A pin is wanted to join two links to a crank in a gripper's toggle. Take the middle of the crank as datum.

The crank is 5 mm thick and carries a hardened bush with a 7.04 mm bore. A link, 2.8 mm thick and 11 mm wide, lies on each side. The links must stand 0.1 mm clear of the crank and must not creep inward or outward. Their eyes will be bored to suit your pin. The housing walls are 6.5 mm from the datum on each side.

The crank pushes with up to 4.9 kN, shared by the links, and rocks about 30° and back on the pin each stroke. It is greased once. Yearly need: 600.

The pin has to be a bearing in the middle and a spacer for the links. A stepped pin does both. The middle is 7 mm across and 5.2 mm long, so its shoulders stop the links 0.1 mm from each face of the crank.

The ends are 6 mm and go into eyes bored to 5.97 mm. The press fit holds the links without rings or heads, and the pin ends flush with their outer faces at 10.8 mm overall, clear of the housing.

Each end carries 2.45 kN in shear on 28.3 mm², or 87 MPa. A 0.2 mm radius eases the root of each step, so the eyes need 0.2 mm chamfers to clear it and seat on the shoulders. On the pin's ends, 0.4 mm chamfers start the links straight.

The bush is hard, so the pin must be too: bearing steel 100Cr6, turned with both steps, hardened to 60 HRC, then ground on the running face and both seats.

CAD program (FreeCAD, mm):

```python
"""Crank pin. Its origin is in its middle."""

import FreeCAD as App
import Part
from FreeCAD import Vector

LEAD = 0.4  # lead-in chamfers and broken edges
PIN_D = 7
PIN_END_D, PIN_EDGE = 6, 0.2  # the links are pressed onto the crank pin's ends, up to its shoulders
CRANK_T = 5
LINK_T = 2.8
LINK_GAP = 0.1
LINK_Z = CRANK_T / 2 + LINK_GAP


def end_circles(shape, z):
    """The circular edges of the pin's ends at heights z and -z."""
    return [
        e
        for e in shape.Edges
        if isinstance(e.Curve, Part.Circle)
        and abs(e.Curve.Radius - PIN_END_D / 2) < 1e-4
        and abs(abs(e.CenterOfMass.z) - z) < 1e-4
    ]


top = LINK_Z + LINK_T

middle = Part.makeCylinder(PIN_D / 2, 2 * LINK_Z, Vector(0, 0, -LINK_Z))
ends = Part.makeCylinder(PIN_END_D / 2, 2 * top, Vector(0, 0, -top))
pin = middle.fuse(ends).removeSplitter()
pin = pin.makeChamfer(LEAD, end_circles(pin, top))
pin = pin.makeFillet(PIN_EDGE, end_circles(pin, LINK_Z))

result = pin
Part.show(result)
```
